Needed: a carrier for a lead screw's nut that holds a sprung yoke down, yet travels on alone if the yoke is stuck. Origin: screw axis at the yoke's flat top, z up.

The bronze nut has a 22 mm flange, 3.5 mm thick, with four holes on a 16 mm circle, at 45° to x. A 10.2 mm collar reaches 1.5 mm below the flange. M3 x 10 screws hold it from above. The nut must be free to find the screw's axis before they are tightened. A ground 10 mm spindle stands at x -32 and has to stop the carrier from turning, against 0.085 N m. The yoke presses up with 34 N. At the top of the stroke, a 15 mm washer on the spindle stops the carrier while the screw drives with up to 120 N. It can't be greased. Yearly need: 100.

It slides dry on a steel spindle and only rests on the yoke, so I choose acetal, milled from plate; the back is faced in a second set-up.

The plan is a 60 x 28 mm slot shape round both axes, which leaves 3 mm outside the nut's flange. The nut's hole is 10.8 mm for a 10.2 mm collar: 0.3 mm of room all round, so the nut can settle before its screws are tightened. The spindle's hole is 10.5 mm, loose enough not to bind. The torque puts only 0.085 / 0.032 = 2.7 N on it.

A thickness of 8 mm holds the 6.5 mm of M3 thread below the flange. The worst load is the top stop: 120 N at 32 mm is 3,840 N mm. Across the nut's hole, 17.2 mm of width remains, so the stress is 3,840 / 183 = 21 MPa, about a third of acetal's strength. Nothing fastens the plate to the yoke.

The part in build123d (millimetres):

```python
"""Nut plate. z = 0 is the yoke's top, as in the brief, but here the screw's axis stands at x -10, y 40 and the spindle's at x -42, y 40."""

import math
from build123d import *

BUSH_EDGE = 0.3
YOKE_BOSS = 14
LIFT_X = -10
LIFT_Y = 40
LIFT_NUT_SEAT = 10.8
LIFT_NUT_CIRCLE = 16
LIFT_NUT_HOLES = [(LIFT_NUT_CIRCLE / 2 * math.cos(math.radians(a)), LIFT_NUT_CIRCLE / 2 * math.sin(math.radians(a))) for a in range(45, 360, 90)]
SPRING_X = LIFT_X - 32
NUT_PLATE = 8
SPINDLE_D = 10
SPINDLE_SLIDE = SPINDLE_D + 0.5
BELOW = (Align.CENTER, Align.CENTER, Align.MAX)
UP = (0, 0, 1)
RIGHT = (1, 0, 0)
FORE = (0, -1, 0)


def at(x, y, z, way=UP, across=None):
    """A place whose z points the given way."""
    return Location(Plane((x, y, z), x_dir=across or (FORE if way[0] else RIGHT), z_dir=way))


def holes(places, d, depth):
    """Holes sunk against the z of each place."""
    with Locations(*places):
        Cylinder(d / 2, depth, align=BELOW, mode=Mode.SUBTRACT)


def chamfered(places, d, mouth):
    with Locations(*places):
        Cone(d / 2, mouth / 2, (mouth - d) / 2, align=BELOW, mode=Mode.SUBTRACT)


def nut_plan():
    """Spans the lead screw and the spring's spindle."""
    with BuildSketch() as plan:
        with Locations(((LIFT_X + SPRING_X) / 2, LIFT_Y)):
            SlotCenterToCenter(LIFT_X - SPRING_X, 2 * YOKE_BOSS)
    return plan.sketch


with BuildPart() as plate:
    extrude(nut_plan(), amount=NUT_PLATE)
    for x, d in ((LIFT_X, LIFT_NUT_SEAT), (SPRING_X, SPINDLE_SLIDE)):
        holes([at(x, LIFT_Y, NUT_PLATE)], d, NUT_PLATE)
        chamfered([at(x, LIFT_Y, NUT_PLATE)], d, d + 2 * BUSH_EDGE)
    holes([at(LIFT_X + x, LIFT_Y + y, NUT_PLATE) for x, y in LIFT_NUT_HOLES], 3, NUT_PLATE)

result = plate.part
```
